A robot arm stands on a vehicle's 3 mm deck, between two rails 245 mm apart, and this piece passes its load to them: up to 107 N m of tilt in any direction. Seen from the arm's axis, y forward, in mm: the foot is 107 across with six M5 screws on a 95 circle from 0°; a circuit board needs four M3 threads on a 58 circle from 45°; a cable grommet with a 25 lip stands 2 high in the middle; rail fixings for M5 are at (±122.5; -68, 25, 100), and deck screws with 9.5 heads stand at (±122.5; 0, 58, 82). A stop button 40 across at (0, 105) must stay free for a hand, and bin rails begin at y -105; 20 a year, in damp air.

The deck alone would be too springy. Sideways tilt of 107 N m loads each rail with 107 / 0.245 = 437 N, which is 30 N m at the foot's edge. On a 3 mm sheet 138 mm wide that is 146 MPa. At 8 mm it is 20 MPa, and the plate is 19 times as stiff.

So it is a laser-cut 8 mm plate of 6061-T6, 280 mm wide, tapped for foot and board, and anodised. Two ears run forward along the rails to the front fixings. Between them the plate stops at y 58, which leaves 27 mm between it and the stop button's head.

Six 12 mm holes clear the deck's screw heads, and a 27 mm hole clears the grommet, so the plate lies flat.

CAD program (CadQuery, mm):

```python
"""Arm plate. Its origin lies under the arm's first axis."""

import cadquery as cq

ARM_AT = (0, 230)  # middle of the arm's foot on the deck, over the inner posts and behind the front axle
FOOT_CIRCLE = 95
CONTROLLER_CIRCLE = 58
PROFILE = 20
PLATE = 8
RAIL_X = 122.5
AXLE_Y = 300  # half the wheelbase
BAY, BULKHEAD = 56, 4  # from an axle to its bulkheads, and their thickness
POST_Y = BAY + BULKHEAD + PROFILE / 2
INNER_POST = AXLE_Y - POST_Y

LUG_SCREWS = (-12, 12)
RAIL_SCREWS = [INNER_POST, *(AXLE_Y + y for y in LUG_SCREWS)]

ARM_PLATE = [(140, -80), (140, 112), (105, 112), (105, 58), (-105, 58), (-105, 112), (-140, 112), (-140, -80)]
ARM_PLATE_SCREWS = [(s * RAIL_X, y) for s in (1, -1) for y in (-68, 25, 100)]
GROMMET_LIP = 25

plate = (
    cq.Workplane("XY")
    .polyline(ARM_PLATE)
    .close()
    .extrude(PLATE)
    .edges("|Z and (>X or <X or >Y)")
    .fillet(8)
    .edges("|Z")
    .edges(cq.selectors.BoxSelector((-106, 57, 0), (106, 59, PLATE)))
    .fillet(20)
)

result = (
    plate.faces(">Z")
    .workplane(origin=(0, 0, 0))
    .pushPoints(ARM_PLATE_SCREWS)
    .hole(6)
    .pushPoints([(s * RAIL_X, y - ARM_AT[1]) for s in (1, -1) for y in RAIL_SCREWS])
    .hole(12)
    .pushPoints([(0, 0)])
    .hole(GROMMET_LIP + 2)
    .polarArray(FOOT_CIRCLE / 2, 0, 360, 6)
    .hole(5)  # M5 thread
    .polarArray(CONTROLLER_CIRCLE / 2, 45, 360, 4)
    .hole(3)  # M3 thread
)
```
